- Collects water from a pool pump's impeller and turns its speed into pressure.
- Datum: shaft axis, z = 0 at the rear joint, z toward the inlet, y up; mm.
- Impeller: 124 across, z = 28 to 72, clockwise seen from the inlet, 2,850 rpm. Its inlet neck is 78 outside.
- Rear: a closing plate that follows this part's outline, with a 6 deep spigot and an O-ring.
- Front: an 8 mm aluminium plate from z = 80, with a 90 opening. Bolts join both plates through this part.
- Two threaded port rings of glass-filled PP, to be fused over necks 77 across. Inlet ring's face at z = 104. Outlet ring's face centred at (−36, 133, 39.5), heading 30° right of vertical.
- Drain plug G 1/4 at (−46, −84), seat at z = 80.
- 75 m³/h; 1.6 bar against a shut valve; chlorinated water.
- 2,000 yearly.

The port rings can only be fused to their own kind, so the casing is glass-filled PP too. It is stiff, and chlorinated water does not corrode it.

The spiral follows the impeller's turn. The room outside the impeller grows from about 13 at the top to 64 at the left, where the leaning outlet takes the water off.

Walls are 4 to 5.5 thick, but thin to 3.5 at the outlet neck's end and to 2.2 at the front of the bolt tubes. Thicker ones would sink and warp, so the aluminium plate helps: ribs 2 high run from the inlet neck to each of eight bolts, and the plate bears on them. The bolts pass through tubes in the wall.

A ring 10 long stands round the impeller's neck with about 1 of gap, to limit the water that leaks back to the inlet.

The mould parts at z = 39.5, through the outlet's axis, and a slide draws that bore. The drain thread is tapped afterwards. It sits above the lowest point, so a little water stays in.

The part in FreeCAD (millimetres):

```python
"""Pump casing."""

from math import atan2, cos, degrees, hypot, radians, sin, tan
import FreeCAD as App
import Part
from FreeCAD import Vector

DRAFT = 0.6
SLOPE = tan(radians(DRAFT))
WALL = 4
CLEAR = 6.6
PORT_Y = 97.5
LEAN = 30
VOLUTE = [((8, -14), 97, 90, -90), ((-2, -14), 107, 0, -90), ((-2, 11), 132, -90, -117)]  # centre, radius, start and sweep of each arc
VOLUTE_CORNER = 22
BOLTS = [(-119, 74.5), (-12, 84), (73, 59), (106, -18), (57, -104), (-24, -120), (-101, -78), (-134, -3)]  # the second keeps a wall to the outlet
CHAMBER = 74
CASING_TOP = 80
OUTLET_Z = 39.5
OUTLET_OFFSET = 2 * PORT_Y * sin(radians(LEAN))
INLET_FACE, OUTLET_FACE, NECK_D, NECK_BORE = 104, 97.5, 77, 70
PLATE_HOLES = [(-81, -54), (-46, -84), (1, -93)]
DRAIN = PLATE_HOLES[1]
DRAIN_D = 13.157
DRAIN_BOSS = 13
CASING_RIM = -2.8
CASING_BORE = -7.8
EYE_D = 70
PORT_LENGTH = 22
Z_AXIS = Vector(0, 0, 1)


def polar(r, angle, x=0, y=0):
    return x + r * cos(radians(angle)), y + r * sin(radians(angle))


OUTLET = App.Placement(Vector(0, 0, OUTLET_Z), App.Rotation(Z_AXIS, -LEAN)) * App.Placement(
    Vector(-OUTLET_OFFSET, 0, 0), App.Rotation(Vector(1, 0, 0), -90)
)  # its Z is the outlet's axis


def turned(*corners):
    """A solid about Z from the corners (r, z) of its section."""
    points = [Vector(r, 0, z) for r, z in corners]
    return Part.Face(Part.makePolygon(points + points[:1])).revolve(Vector(0, 0, 0), Z_AXIS, 360)


def peg(d, z0, z1):
    """A drafted boss or core pin, d across at z0 and narrowing toward z1."""
    height = abs(z1 - z0)
    return Part.makeCone(d / 2, d / 2 - height * SLOPE, height, Vector(0, 0, z0), Vector(0, 0, z1 - z0))


def flare(d, z0, z1):
    """The same, d across at its narrow end z0."""
    return peg(d + 2 * abs(z1 - z0) * SLOPE, z1, z0)


def placed(body, points):
    """A copy of the body at each of the points."""
    return [body.translated(Vector(x, y, 0)) for x, y in points]


def rib(r0, r1, thick, z0, z1):
    """A drafted rib along X, of this thickness at its root z0."""
    tip = thick / 2 - abs(z1 - z0) * SLOPE
    section = [(-thick / 2, z0), (thick / 2, z0), (tip, z1), (-tip, z1)]
    points = [Vector(r0, y, z) for y, z in section]
    return Part.Face(Part.makePolygon(points + points[:1])).extrude(Vector(r1 - r0, 0, 0))


def volute(out, z0, z1):
    """The pump's spiral outline, moved outward by out at z0 and narrowing toward z1."""
    (x, y), r, start, sweep = VOLUTE[-1]
    corner = polar(r - VOLUTE_CORNER, start + sweep, x, y)
    arcs = VOLUTE + [(corner, VOLUTE_CORNER, start + sweep, -270 - start - sweep)]
    outlines = []
    for z, offset in ((z0, out), (z1, out - abs(z1 - z0) * SLOPE)):
        first = last = Vector(corner[0], corner[1] + VOLUTE_CORNER + offset, z)
        edges = []
        for centre, radius, a, b in reversed(arcs):
            middle = Vector(*polar(radius + offset, a + b / 2, *centre), z)
            end = Vector(*polar(radius + offset, a, *centre), z)
            edges.append(Part.Arc(last, middle, end).toShape())
            last = end
        edges.append(Part.LineSegment(last, first).toShape())
        outlines.append(Part.Wire(edges))
    return Part.makeLoft(outlines, True, True)


def pump_chamber():
    return (
        volute(CASING_BORE, 0, CHAMBER)
        .cut(placed(peg(21, CHAMBER, CASING_TOP - DRAIN_BOSS), [DRAIN]))
        .cut(peg(88, CHAMBER, CHAMBER - 10))  # wear ring round the impeller's eye
        .fuse(flare(EYE_D + 9.8, CHAMBER, CHAMBER - 10))
    )


def outlet_bore():
    bore = peg(NECK_BORE, OUTLET_FACE - WALL, 3)
    bore.Placement = OUTLET
    return bore


face, neck = CHAMBER + WALL, NECK_D / 2 + (PORT_LENGTH - WALL) * SLOPE
casing = volute(CASING_RIM, OUTLET_Z, 0).fuse(volute(-4, OUTLET_Z, face))
for tube_end in (0, CASING_TOP):
    casing = casing.fuse(placed(peg(16, OUTLET_Z, tube_end), BOLTS))
for x, y in BOLTS:  # the front plate bears on these ribs
    casing = casing.fuse(
        rib(NECK_D / 2 - 2, hypot(x, y), WALL, face, CASING_TOP).rotated(Vector(0, 0, 0), Z_AXIS, degrees(atan2(y, x)))
    )
casing = casing.fuse(turned((70, face), (74, face), (73.9, CASING_TOP), (70.1, CASING_TOP)))
casing = casing.fuse(flare(NECK_D, INLET_FACE - WALL, face))
outlet = turned((0, 3), (neck, 3), (neck, OUTLET_FACE - PORT_LENGTH), (NECK_D / 2, OUTLET_FACE - WALL), (0, OUTLET_FACE - WALL))
outlet.Placement = OUTLET
casing = casing.fuse(outlet).removeSplitter()
casing = casing.cut(pump_chamber())
casing = casing.cut(outlet_bore())
casing = casing.cut(flare(NECK_BORE - 1, CHAMBER, INLET_FACE))

# the drain plug is reached through the front plate
casing = casing.fuse(placed(peg(21, face, CASING_TOP), [DRAIN]))
casing = casing.cut(Part.makeCylinder(DRAIN_D / 2, DRAIN_BOSS, Vector(*DRAIN, CASING_TOP - DRAIN_BOSS)))

casing = casing.cut(placed(flare(CLEAR + 0.2, WALL, 0), BOLTS))
casing = casing.cut(placed(flare(9.2, WALL, CASING_TOP), BOLTS))

result = casing.removeSplitter()
Part.show(result)
```
